Design the outermost part of a robot wrist, where users bolt their tools: ISO 9409-1-50-4-M6, with a 63 mm face, four M6 threads on a 50 mm circle, a 31.5 mm recess and a 6 mm pin hole at 135° on the same circle. Behind it sits a force sensor, whose hub starts 16.75 mm from the face. That hub has a 7 mm bore, three M4 threads at radius 8 (0°, 120°, 240°) and a 3 mm dowel standing out 3 mm at radius 8, 60°. The sensor's bending spokes start at radius 12.5 and must not be touched; the wrist's fixed rim begins 13.5 mm from the face, and a soft seal lip expects a flat back at 13 mm, near radius 29.5. Tools weigh 3 kg and twist with up to 12 N m, and ink gets spilt on them. We build 4,000 a year.

The standard fixes the front, and the sensor and seal fix most of the back. The part is turned from both ends and then drilled. 7075-T6 gives the M6 threads, which users tighten again and again, a strong wall.

A 63 mm plate, 13 mm thick, leaves a 0.5 mm gap to the fixed rim, so the plate never rests on it. From its back a 24 mm hub reaches the sensor's hub and stays 0.5 mm inside the spokes. A 2 mm pilot centres it, and the dowel's 3.02 mm hole clocks it.

The M6 holes lie inside the seal's circle, so they are blind: 7.6 mm of thread, with the drill's point still short of the back. Through holes would let ink in behind the seal.

The M4 screws go in from the 6 mm deep recess with countersunk heads, so a tool's centring boss still fits. Their holes do run through to the sensor, inside the seal's circle, and bare metal seats don't surely keep ink out: each head must be set in sealant at assembly.

CAD program (FreeCAD, mm):

```python
"""Tool face. ISO 9409-1-50-4-M6. The face lies at z = -48.75 and looks toward -z; the sensor is above it, and angles run from +x toward +y."""

import math
import FreeCAD as App
import Part
from FreeCAD import Vector

FLANGE_OFFSET = 92.1
LEAD = 0.5  # lead-in chamfer
SEAM = 1  # from a housing's end to the connection that turns under it
PILOT_PLAY = 0.015  # a side, off the pilots
DOWEL_PLAY = 0.02
PILOT = 2  # length of the pilot on the hub's end
DOWEL_D, DOWEL_L = 3, 6
PITCH = {2: 0.4, 2.5: 0.45, 3: 0.5, 4: 0.7, 5: 0.8, 6: 1}
CLEARANCE = {2.5: 2.9, 3: 3.4, 4: 4.5, 5: 5.5, 6: 6.6}
ISO10642_HEAD = {4: 8.96, 6: 13.44}
DRILL_POINT = 0.3  # height of a 118 degree point, in diameters

TOOL_R = 31.5
TOOL_FACE = 42.35 + SEAM - FLANGE_OFFSET
TOOL_PLATE = 13
FLEXURE_Z = -26
FLEXURE_THICK = 6
HUB_R, HUB_SCREW_R, HUB_PILOT_R, HUB_DOWEL_ANGLE = 12.5, 8, 3.5, 60
SPOKE_ANGLES = (0, 120, 240)
ISO_CIRCLE_R, ISO_RECESS_R, ISO_RECESS_DEPTH, ISO_PIN_D, ISO_PIN_DEPTH, ISO_PIN_ANGLE = 25, 15.75, 6, 6, 6.5, 135
ISO_SCREW_ANGLES, ISO_THREAD = (0, 90, 180, 270), 7.6  # blind, since they lie inside the seal


def polar(r, angle, z=0):
    return Vector(r * math.cos(math.radians(angle)), r * math.sin(math.radians(angle)), z)


def turned(points):
    """A piece turned about the z axis, from the points (r, z) of its closed half section."""
    corners = [Vector(r, 0, z) for r, z in points]
    face = Part.Face(Part.makePolygon(corners + corners[:1]))
    return face.revolve(Vector(0, 0, 0), Vector(0, 0, 1), 360)


def tool_shape(points):
    """What a drill, reamer or tap leaves, from its profile: the mouth is at the origin, and the hole goes toward -z."""
    return turned([(0, points[0][1]), *points] + ([] if points[-1][0] == 0 else [(0, points[-1][1])]))


def tap_drill(d):
    return d - PITCH[d]


def tapped_depth(d, thread):
    """How deep a blind tapped hole is drilled."""
    return thread + 3 * PITCH[d]


def tapped(d, thread):
    core, deep = tap_drill(d), tapped_depth(d, thread)
    return tool_shape([(d / 2, 0), (d / 2, -thread), (core / 2, -thread), (core / 2, -deep), (0, -deep - DRILL_POINT * core)])


def reamed(d, depth):
    return tool_shape([(d / 2, 0), (d / 2, -depth), (d / 2 - 0.1, -depth), (d / 2 - 0.1, -depth - 0.6), (0, -depth - 0.6 - DRILL_POINT * (d - 0.2))])


def countersunk(d, across, depth):
    return tool_shape([(across / 2 + 0.2, 0.2), (d / 2, (d - across) / 2), (d / 2, -depth)])


def cut(part, shape, places):
    """Takes a shape out of the part, at each place."""
    for place in places:
        part = part.cut(shape.transformed(place.toMatrix()))
    return part


def from_above(r, angles, z):
    return [App.Placement(polar(r, angle, z), App.Rotation()) for angle in angles]


def from_below(r, angles, z):
    return [App.Placement(polar(r, angle, z), App.Rotation(Vector(1, 0, 0), 180)) for angle in angles]


def tool_face_profile():
    back, hub, pilot = TOOL_FACE + TOOL_PLATE, FLEXURE_Z - FLEXURE_THICK, HUB_PILOT_R - PILOT_PLAY
    outside = [(TOOL_R - LEAD, TOOL_FACE), (TOOL_R, TOOL_FACE + LEAD), (TOOL_R, back - 0.3), (TOOL_R - 0.3, back), (HUB_R - 0.5, back), (HUB_R - 0.5, hub),
               (pilot, hub), (pilot, hub + PILOT - 0.3), (pilot - 0.3, hub + PILOT)]
    inside = [(ISO_RECESS_R + LEAD, TOOL_FACE), (ISO_RECESS_R, TOOL_FACE + LEAD), (ISO_RECESS_R, TOOL_FACE + ISO_RECESS_DEPTH), (0, TOOL_FACE + ISO_RECESS_DEPTH), (0, hub + PILOT)]
    return outside + inside[::-1]


part = turned(tool_face_profile())
part = cut(part, tapped(6, ISO_THREAD), from_below(ISO_CIRCLE_R, ISO_SCREW_ANGLES, TOOL_FACE))
part = cut(part, reamed(ISO_PIN_D, ISO_PIN_DEPTH), from_below(ISO_CIRCLE_R, [ISO_PIN_ANGLE], TOOL_FACE))
part = cut(part, countersunk(CLEARANCE[4], ISO10642_HEAD[4], TOOL_PLATE), from_below(HUB_SCREW_R, SPOKE_ANGLES, TOOL_FACE + ISO_RECESS_DEPTH))
part = cut(part, reamed(DOWEL_D + DOWEL_PLAY, DOWEL_L / 2 + 0.5), from_above(HUB_SCREW_R, [HUB_DOWEL_ANGLE], FLEXURE_Z - FLEXURE_THICK))

result = part
Part.show(result)
```
